- Holds a customer's NEMA 23 motor in line with a pulley shaft.
- Datum: the pulley housing's side face and the shaft's axis.
- Housing: four M4 threads on a 30 mm square. A bearing cover in the middle has a round dish, 22 mm wide at the face and 21 mm at its floor, 1.5 mm deep.
- The 14 mm shaft ends 18 mm out. The coupling, 32 mm across, lies from 5 to 39 mm; its clamp screws must be reachable.
- Motor: pilot 38.1 mm, four holes on a 47.14 mm square, shaft 14 x 30 mm. The shaft's tip must stop 24 mm out.
- A carriage comes within 34 mm of the axis on one side.
- Motor up to 1.5 kg, torque 0.8 N m, moved at 5 m/s².
- 300 a year.

A 30 mm motor shaft ending 24 mm out puts the motor face at 54 mm. Both seats should be parallel and in line, so the bracket is milled from one block of 6061-T6 instead of being built from plates.

A 4 mm base sits on the housing. Its 21.17 mm spigot, 1.2 mm high, centres in the cover's dish. Two 5.5 mm webs, 45 mm apart, carry a 6 mm motor plate. The coupling has 6.5 mm on each side, and its clamp screws are reached through the open top and bottom. At 56 mm wide the bracket stays 6 mm clear of the carriage.

The base screws lie behind the motor plate, so four 11 mm holes in it let a key through. They cut into the edge of the 38.15 mm pilot bore, which still centres the motor between them.

With the motor's weight about 95 mm out, the moment is 1.4 N m. The 5 m/s² act along the shaft, 22 mm above the base's lower edge, and add 7.5 N x 22 mm = 0.17 N m. Over 37 mm from that edge the two make 42 N on the upper two M4 screws.

CAD program (CadQuery, mm):

```python
"""Upper motor bracket. Its base bears on the housing at z = 0 and z runs out along the shaft's axis; once mounted, y is up."""

import cadquery as cq

CLEARANCE = {3: 3.4, 4: 4.5, 5: 5.5, 6: 6.6}
EDGE = 0.3  # broken edges and the mouths of tapped holes
SLIP = 0.03
NEMA_W, NEMA_R, NEMA_HOLES, NEMA_PILOT, NEMA_PLAY = 56.0, 3.0, 47.14, 38.1, 0.05
WEB_T, WEB_H, WINDOW_R = 5.5, 35.0, 3.0

# Housing
side_holes, side_screw = 30.0, 4

# Bearing cover
dish_d, dish_depth = (21.0, 22.0), 1.5

# Motor bracket
bracket_l, base, base_r, base_t, base_hole, motor_t = 54.0, (56.0, 44.0), 4.0, 4.0, 16.0, 6.0
pilot_h, access_d = 1.2, 11.0
pilot_d = dish_d[1] - (dish_d[1] - dish_d[0]) * pilot_h / dish_depth - SLIP

UP = (True, True, False)

# Between the webs
window = (
    cq.Workplane("XY", origin=(0, 0, base_t))
    .box(NEMA_W - 2 * WEB_T, WEB_H, bracket_l - base_t - motor_t, centered=UP)
    .edges("|Y")
    .fillet(WINDOW_R)
)

motor_plate = (
    cq.Workplane("XY", origin=(0, 0, bracket_l - motor_t))
    .box(NEMA_W, NEMA_W, motor_t, centered=UP)
    .edges("|Z")
    .fillet(NEMA_R)
)

# A spigot, which fits the cover's dish
pilot = cq.Workplane("XY").circle(pilot_d / 2).extrude(-pilot_h)

result = (
    cq.Workplane("XY")
    .box(*base, base_t, centered=UP)
    .edges("|Z")
    .fillet(base_r)
    .union(cq.Workplane("XY").box(NEMA_W, WEB_H, bracket_l, centered=UP))
    .cut(window)
    .union(motor_plate)
    .union(pilot)
)

# NEMA 23
result = (
    result.copyWorkplane(cq.Workplane("XY", origin=(0, 0, bracket_l)))
    .pushPoints([(0, 0)])
    .cskHole(NEMA_PILOT + NEMA_PLAY, NEMA_PILOT + NEMA_PLAY + 2 * EDGE, 90, depth=motor_t)
    .rarray(NEMA_HOLES, NEMA_HOLES, 2, 2)
    .cskHole(side_screw, side_screw + 2 * EDGE, 90, depth=motor_t)
    # lets a key reach the screws in the base
    .rarray(side_holes, side_holes, 2, 2)
    .hole(access_d, depth=motor_t + WINDOW_R)
)

result = (
    result.copyWorkplane(cq.Workplane("XY", origin=(0, 0, base_t)))
    .pushPoints([(0, 0)])
    .hole(base_hole, depth=bracket_l)
    .rarray(side_holes, side_holes, 2, 2)
    .hole(CLEARANCE[side_screw], depth=base_t)
)
```
